A small distance piece is wanted for M4 screws in a metal construction kit, ten to a kit and 100,000 a year. It keeps a lid clear of screw heads 2.2 mm high, and in one linkage it fills most of a 3.8 mm gap beside a swinging eye, where up to 1 mm of play is allowed. It bears on sheet with 4.2 mm square holes, whose rounded corners reach 2.8 mm from the centre, and a nut on the next hole leaves it a radius of 5.9 mm. One of the ten bears on a round-ended slot instead, 4.2 mm wide and 7.2 mm long, with the screw at one end of it. A firmly tightened screw presses it with about 600 N, for years, at room temperature.

The two uses put the length between 2.8 and 3.8 mm if play stays within 1 mm, and I take 3 mm. That clears the screw heads by 0.8 mm and leaves 0.8 mm beside the eye.

The outside is 7 mm. After the 0.2 mm lead-in at each end, the face still reaches 3.29 mm from the centre, past the corners of the square holes. The bore of 4.3 mm slips over an M4 thread.

Over a square hole the bearing face is π × 3.29² − 4.2² = 16.4 mm², so 600 N gives 37 MPa. Over the slot, the full 34.0 mm² loses 12.8 mm² on the side where the slot runs on and 7.4 mm² on the other. That leaves 13.8 mm², and 43 MPa. An unfilled plastic would creep under that and let the screw go slack. I mould it in PA6 with 30 % glass.

The mould parts at half height, where two core pins meet. Half a degree of draft runs both ways, so the builder can fit it either end up.

The model, in OpenSCAD:

```openscad
// Short spacer.

$fn = 96;

BORE = 4.3;
SPACER_D = 7;
SHORT_SPACER = 3;
DRAFT = 1;

function lean(height, draft = DRAFT) = height * tan(draft);

// A body of revolution about z, from its (radius, z) outline.
module turned(outline) {
    rotate_extrude()
        polygon(outline);
}

outside = SPACER_D;
bore = BORE;
height = SHORT_SPACER;
edge = 0.2;

r = bore / 2;
R = outside / 2;
half = height / 2;
slope = lean(half, DRAFT / 2);

turned([
    [R, half],
    [R - slope, height - edge],
    [R - slope - edge, height],
    [r + slope, height],
    [r, half],
    [r + slope, 0],
    [R - slope - edge, 0],
    [R - slope, edge]
]);
```
